- The oil-pumping pin of an air-driven pump; about 450 strokes for every lift of the jack.
- Datum: the end face of the air piston's aluminium stem at the start of the stroke. The stem has a reamed hole, 5 mm in diameter and 17 mm deep, that has to hold the plunger.
- Stroke: 20 mm away from the stem.
- It runs through a nut with a 5.1 mm bore, a polyurethane lip seal lying 53 to 58 mm from the datum, and a reamed 5 mm bore in the steel pump body.
- Oil passages up to 4 mm wide cross that bore, centred 87 mm from the datum; they must stay open.
- 500 bar on its end.
- 1,500 a year.

At 500 bar the oil pushes back with 982 N, only 50 MPa in a 5 mm pin, so wear decides the material and not strength. Bearing steel 100Cr6 is hardened, then ground over its whole length to give the lip seal a smooth, hard surface.

From the stem it reaches 65 mm. At the start of the stroke its tip is 7 mm past the seal, and at the end it stands at 85 mm, just at the edge of the oil passages, so little oil is left unswept and nothing is blocked.

The running length is 4.97 mm in diameter, 0.03 mm under its bore. The last 15 mm is ground to 5.025 mm and pressed into the stem, which needs no pin or thread. Chamfers of 0.4 mm lead it into the hole and through the seal.

The model, in OpenSCAD:

```openscad
// Plunger, with its pressed end up. The end face of the stem, the datum, is at Z = 25, and the stroke goes down.

$fn = 96;

PLUNGER_D = 5;
PLUNGER_L = 80;
PLUNGER_GRIP = 15;

PLUNGER_STEPS = [[PLUNGER_D - 0.03, PLUNGER_L - PLUNGER_GRIP], [PLUNGER_D + 0.025, PLUNGER_GRIP]];

// Total length of the first n steps.
function length_of(steps, n) = n == 0 ? 0 : steps[n - 1][1] + length_of(steps, n - 1);

// A stepped pin, centred on its length, with chamfered ends.
module shaft(steps, edge = 1) {
    last = len(steps) - 1;
    half = length_of(steps, len(steps)) / 2;

    rotate_extrude()
        polygon(concat(
            [[0, -half], [steps[0][0] / 2 - edge, -half]],
            [for (i = [0 : last]) each [
                [steps[i][0] / 2, length_of(steps, i) - half + (i == 0 ? edge : 0)],
                [steps[i][0] / 2, length_of(steps, i + 1) - half - (i == last ? edge : 0)]
            ]],
            [[steps[last][0] / 2 - edge, half], [0, half]]
        ));
}

shaft(PLUNGER_STEPS, edge = 0.4);
```
